The clamp cylinder of a moulding machine is a tube held between a gland and an end cap. Four rods outside the tube pull the two together; design the rod.

Measure from the gland's rear face. The tube, 80 mm inside and 100 mm outside, runs from there to 455 mm, and the cap from 455 to 505 mm. The rods stand at the corners of an 86 mm square. The gland has M16 holes, threaded 25 mm deep. The cap has 17.5 mm clearance holes, and a standard M16 nut, 14.8 mm high, bears on its outer face.

Working pressure is 160 bar and the relief valve opens at 175 bar. Pressure comes and goes with every machine cycle, over three shifts, and the joint must not open. 6,000 rods are needed a year.

At the relief pressure the cap is pushed off with 5,027 x 17.5 = 88 kN, or 22 kN for each rod. In the M16 thread's core of 144 mm² that is 153 MPa. 42CrMo4 leaves room to tighten the rods well above 22 kN, so that the cap stays seated on the tube.

Once tightened, the rods feel little of each pressure cycle. The tube's section is 2,827 mm² against 804 mm² for four rods, so the rods take only about a fifth of the change.

The rod is one plain 16 mm diameter, turned, with threads at its ends. On the 86 mm square it passes the tube with 2.8 mm to spare. It is 549 mm long: 24 mm in the gland, which is 1.5 diameters of thread, 505 mm to the cap's outer face, and 20 mm for the nut with 5 mm showing. 1 mm chamfers start the threads.

CAD program (FreeCAD, mm):

```python
"""Stay rod."""

import FreeCAD as App
import Part
from FreeCAD import Vector

TOGGLE_STROKE = 365
CYLINDER_CAP_T = 50
CYLINDER_SPIGOT = 15
CYLINDER_PISTON = 60
CYLINDER_STAY = 16

TUBE_LENGTH = TOGGLE_STROKE + CYLINDER_PISTON + 2 * CYLINDER_SPIGOT

start = -24
end = TUBE_LENGTH + CYLINDER_CAP_T + 20
edge = 1

# A shaft along z, chamfered at both ends
rod = Part.makeCylinder(CYLINDER_STAY / 2, end - start, Vector(0, 0, start))
rims = [e for e in rod.Edges if isinstance(e.Curve, Part.Circle)]
rod = rod.makeChamfer(edge, rims)

result = rod
Part.show(result)
```
